The fold-down door of a benchtop furnace needs its outer shell, which users see, wipe and pull on.

- Datum: bench level, under the middle of the door's front face.
- The opening is 309 mm wide between posts, above a sill at 166 mm. The housing's top is at 430 mm, and its top cover begins 55 mm behind the front.
- Two hinge arms have their outer faces 145.25 mm from the middle. M4 threads lie inside them at heights 184, 204, 232 and 360 mm, 9.5 mm behind the front.
- Two handle feet with M5 threads stand at 387 mm, 63 mm either side. A 2 mm backing plate lies behind them.
- An air knob with a 5.6 mm neck slides 18 mm, centred at 190.5 mm. The shell stops it at both ends and shows the setting.
- 100 N pulls on the handle when someone leans on the open door.
- A plug behind closes the chamber, at up to 1,200 °C. Aim for under 60 °C outside.
- Ethanol wipes; 1,000 a year.

The shell is 1 mm stainless 304, laser-cut and bent, which stands ethanol without a coating and needs no mould.

It measures 293 × 256 mm and leaves 8 mm to the posts and to the sill. The side flanges slip over the arms with 0.25 mm to spare each side and take four screws each. Handle load is 50 N per foot, which the backing plate spreads over the sheet.

The top is folded back 50 mm, to 5 mm from the housing's cover, so it roofs the gap above the plug. Its 6 mm lip stiffens the edge.

Ten slots of 32 × 6 mm in this top let the warm air between shell and plug rise out. I still expect the middle of the front to pass 60 °C in a long hold at 1,200 °C, so it needs a hot-surface warning.

The knob's slot is 23.6 × 6 mm, its travel plus its neck, so the ends are the stops. A wedge-shaped cut-out above it is the scale for the knob's position.

The model, in CadQuery:

```python
"""Door pan."""

import cadquery as cq

HEIGHT = 430
SKIN = 1
BEND = 2 * SKIN
VENT_W = 6
VENT_PITCH = 29
VENTS = 10
DOOR_X, DOOR_Z, DOOR_SIDE, DOOR_TOP, DOOR_LIP, DOOR_VENT_L = 146.5, 174, 17, 50, 6, 32
EDGE_Y, EDGE_ZS = 9.5, (184, 204, 232, 360)
KNOB_Z = 190.5
KNOB_NECK = 5.6
TRAVEL = 18
SLOT_W, WEDGE_Z, WEDGE_W, WEDGE_H = 6, 203, 17, 6
HANDLE_Z = 387
HANDLE_L = 116
HANDLE_POST = 10
BOTH = (-1, 1)

DOOR_SCREWS = [(EDGE_Y, z) for z in EDGE_ZS]
HANDLE_SCREWS = [(s * (HANDLE_L + HANDLE_POST) / 2, HANDLE_Z) for s in BOTH]


def folded(plane, corners, start, end, t=SKIN):
    """Bent sheet: the corners trace the outer face, and the metal lies on their left."""
    face = [cq.Vector(*corner) for corner in corners]
    lefts = [cq.Vector(a.y - b.y, b.x - a.x).normalized() for a, b in zip(face, face[1:])]
    back = [p + (a + b) * (t / (1 + a.dot(b))) for p, a, b in zip(face, [lefts[0], *lefts], [*lefts, lefts[-1]])]
    sheet = cq.Workplane(plane).workplane(offset=start).polyline([*face, *back[::-1]]).close().extrude(end - start)
    middle = cq.Vector(0, 0, (start + end) / 2)
    for outside, inside in zip(face[1:-1], back[1:-1]):
        for corner, radius in ((outside, 2 * t), (inside, t)):
            place = cq.Plane.named(plane).toWorldCoords(corner + middle)
            sheet = sheet.edges(cq.selectors.NearestToPointSelector(place.toTuple())).fillet(radius)
    return sheet


pan = folded(
    "YZ",
    [(DOOR_TOP, HEIGHT - DOOR_LIP), (DOOR_TOP, HEIGHT), (0, HEIGHT), (0, DOOR_Z), (DOOR_SIDE - SKIN, DOOR_Z)],
    BEND - DOOR_X,
    DOOR_X - BEND,
)
pan = pan.union(
    folded(
        "XY",
        [(-DOOR_X, DOOR_SIDE), (-DOOR_X, 0), (DOOR_X, 0), (DOOR_X, DOOR_SIDE)],
        DOOR_Z + BEND,
        HEIGHT - BEND,
    )
)
pan = pan.union(
    folded("YZ", [(DOOR_TOP, HEIGHT - DOOR_LIP), (DOOR_TOP, HEIGHT), (BEND + 0.5, HEIGHT)], -DOOR_X, DOOR_X)
)

vents = (
    cq.Workplane("XY", origin=(0, DOOR_TOP / 2, HEIGHT))
    .rarray(VENT_PITCH, 1, VENTS, 1)
    .slot2D(DOOR_VENT_L, VENT_W, 90)
    .extrude(-SKIN)
)
knob_slot = cq.Workplane("XZ").center(0, KNOB_Z).slot2D(TRAVEL + KNOB_NECK, SLOT_W).extrude(-SKIN)
# the slider is read by this wedge
wedge = (
    cq.Workplane("XZ")
    .polyline([(-WEDGE_W / 2, WEDGE_Z), (WEDGE_W / 2, WEDGE_Z), (WEDGE_W / 2, WEDGE_Z + WEDGE_H)])
    .close()
    .extrude(-SKIN)
)
door_holes = cq.Workplane("YZ").pushPoints(DOOR_SCREWS).circle(4.5 / 2).extrude(DOOR_X + 1, both=True)
handle_holes = cq.Workplane("XZ").pushPoints(HANDLE_SCREWS).circle(5.5 / 2).extrude(2 * SKIN, both=True)

result = pan.cut(vents).cut(knob_slot).cut(wedge).cut(door_holes).cut(handle_holes)
```
